When a vehicle's battery slides home it plugs itself into a fixed socket, and this part holds that socket. The socket has a flange of 100 × 36 mm with M5 clearance holes at ±42 and a body of 64 × 26 that reaches 30 back from it; its centre must lie 60 mm above an aluminium plate, with the flange on the side that faces the battery. Measured back from that face, the plate offers M5 threads at 25 and 55 mm, ±22 from the middle, and from 12 mm back two drives leave 76 mm between them. Allow 300 N of push as the contacts mate, in a closed but unsealed box; 50 a year.

An angle of 5 mm S235, laser cut and folded once, does the job. The push of 300 N acts 57.5 mm above the middle of the foot. At the front screws, where two 5.5 mm holes leave 61 × 5 mm, that gives 17,250 / 254 = 68 MPa, so no rib is needed.

The foot is 72 wide, to pass between the drives with 2 a side, and 70 long, to cover both rows of threads. In front of the drives there is more room, so the upright widens there to a head of 110 × 50 that backs the whole flange. Its window is 66 × 28, which leaves 1 mm all round the socket's body. The two M5 threads for the socket are cut straight into the 5 mm head, so nobody has to hold a nut behind it. Tumbling breaks the edges, and zinc keeps off rust.

CAD program (build123d, mm):

```python
"""Dock bracket. Its foot lies on z = 0 and runs along +X to the upright."""

from build123d import *

MAIN_FUSE = (90, 44, 24)
EAR = 8
DOCK_H = 60
DOCK_BODY = (64, 26, 30)
DOCK_SCREWS = 84
DOCK_FLOAT = 1
BRACKET_L, BRACKET_W, BRACKET_T, BRACKET_HEAD = 70, 72, 5, (110, 50)
BRACKET_HOLES = [(x, y) for x in (15, 45) for y in (-22, 22)]
LEAD_POST_SCREWS = 86
CLEAR = {3: 3.4, 4: 4.5, 5: 5.5, 6: 6.6, 8: 9, 10: 11, 12: 13.5}
FUSE_BOLTS, DOCK_BOLTS, LEAD_POST_HOLES = ([(side * pitch / 2, 0) for side in (-1, 1)] for pitch in (MAIN_FUSE[0] + 2 * EAR, DOCK_SCREWS, LEAD_POST_SCREWS))


def rounds(spots, d, z0, z1, plane=Plane.XY, mode=Mode.ADD):
    with BuildSketch(plane.offset(z0)) as sketch:
        with Locations(*spots):
            Circle(d / 2)
    extrude(sketch.sketch, z1 - z0, dir=plane.z_dir, mode=mode)


def blocks(spots, width, depth, z0, z1, radius=0, plane=Plane.XY, mode=Mode.ADD):
    with BuildSketch(plane.offset(z0)) as sketch:
        with Locations(*spots):
            RectangleRounded(width, depth, radius) if radius else Rectangle(width, depth)
    extrude(sketch.sketch, z1 - z0, dir=plane.z_dir, mode=mode)


def holes(spots, d, z0, z1, plane=Plane.XY):
    rounds(spots, d, z0, z1, plane, Mode.SUBTRACT)


upright, window = (BRACKET_L - BRACKET_T, BRACKET_L), [size + 2 * DOCK_FLOAT for size in DOCK_BODY[:2]]
with BuildPart() as part:
    with BuildSketch(Plane.XZ) as section:
        Rectangle(BRACKET_L, DOCK_H, align=(Align.MIN, Align.MIN))
        with Locations((0, BRACKET_T)):
            Rectangle(upright[0], DOCK_H, align=(Align.MIN, Align.MIN), mode=Mode.SUBTRACT)
        for corner, radius in (((BRACKET_L, 0), 2 * BRACKET_T), ((upright[0], BRACKET_T), BRACKET_T)):
            fillet(section.vertices().sort_by_distance(corner)[0], radius)
    extrude(amount=BRACKET_W / 2, both=True)
    blocks([(0, DOCK_H)], *BRACKET_HEAD, *upright, BRACKET_T, Plane.YZ)
    blocks([(0, DOCK_H)], *window, *upright, 3, Plane.YZ, Mode.SUBTRACT)
    holes([(y, DOCK_H) for y, _ in DOCK_BOLTS], 5, *upright, Plane.YZ)
    holes(BRACKET_HOLES, CLEAR[5], 0, BRACKET_T)

result = part.part
```
